A tapered PTFE plug turns in a glass barrel and must stay drawn in. Its tail carries an M8 x 1.25 thread and sticks out 12 mm past the barrel's end face, our datum. A flat 3 mm from the axis runs along all of the tail, thread included, and keys the washer, so that the washer turns with the plug. On the barrel's end face lie a washer 1.5 mm thick and then an O-ring, 8 mm in bore with a 3 mm cord.

Your part screws onto the tail and squeezes the O-ring to 2.5 mm, which pulls the plug in. Expect no more than 100 N. It is set with bare fingertips and no tool, and turns with the plug in use. A hose passes 22 mm above the tail's axis.

Two per filter, 1,000 a year; ethanol wipes, up to 80 °C.

Washer and squeezed ring take up 4 mm of the tail, so 8 mm is left for thread. The nut uses all of it and ends flush with the tail.

I mould it in acetal, which is stiff, stands ethanol and runs smoothly on PTFE. The thread is moulded too, on a core that unscrews, so no tapping is needed. The tail's flat leaves 77% of the thread's round. At 100 N the thread is still hardly loaded: about 100 / (0.77 × π × 8 × 4) = 1.3 MPa in shear.

The diameter is 14 mm, the same as the O-ring's outside, so the flat face covers the ring. For the fingers there are 16 small flutes round the edge. The sides have 1° of draft and the flutes follow it, so the nut leaves the mould cleanly. The outer end is bevelled by 0.8 mm.

The part in build123d (millimetres):

```python
"""Plug nut. z = 0 is its face on the O-ring, 4 mm out from the barrel's end face; z points out along the tail."""

from math import radians, tan
from build123d import *

DRAFT = 1
TAIL_D = 8
NUT_D = 14
NUT_H = 8
BASE = (Align.CENTER, Align.CENTER, Align.MIN)


def section(profile):
    with BuildSketch() as sketch:
        with BuildLine():
            for a, b in zip(profile, profile[1:] + profile[:1]):
                ThreePointArc(a[:2], b[2:], b[:2]) if len(b) == 4 else Line(a[:2], b[:2])
        make_face()
        for r, z, radius in (p for p in profile if len(p) == 3):
            fillet(sketch.vertices().sort_by_distance((r, z))[0], radius)
    return sketch.sketch


def turned(profile):
    with BuildPart() as part:
        with BuildSketch(Plane.XZ):
            add(section(profile))
        revolve(axis=Axis.Z)
    return part.part


def to_axis(profile):
    return [(0, profile[0][1]), *profile, (0, profile[-1][1])]


def fluted(d, height, flutes, flute_r):
    """A moulded grip whose flutes follow its draft."""
    lean = height * tan(radians(DRAFT))
    with BuildPart() as part:
        add(turned(to_axis([(d / 2, 0), (d / 2 - lean, height - 0.8), (d / 2 - lean - 0.8, height)])))
        with PolarLocations(d / 2, flutes, 180 / flutes):
            Cone(flute_r, flute_r + 1.2 * lean, height, align=BASE, mode=Mode.SUBTRACT)
    return part.part


with BuildPart() as part:
    add(fluted(NUT_D, NUT_H, 16, 0.5))
    Hole(TAIL_D / 2)  # M8

result = part.part
```
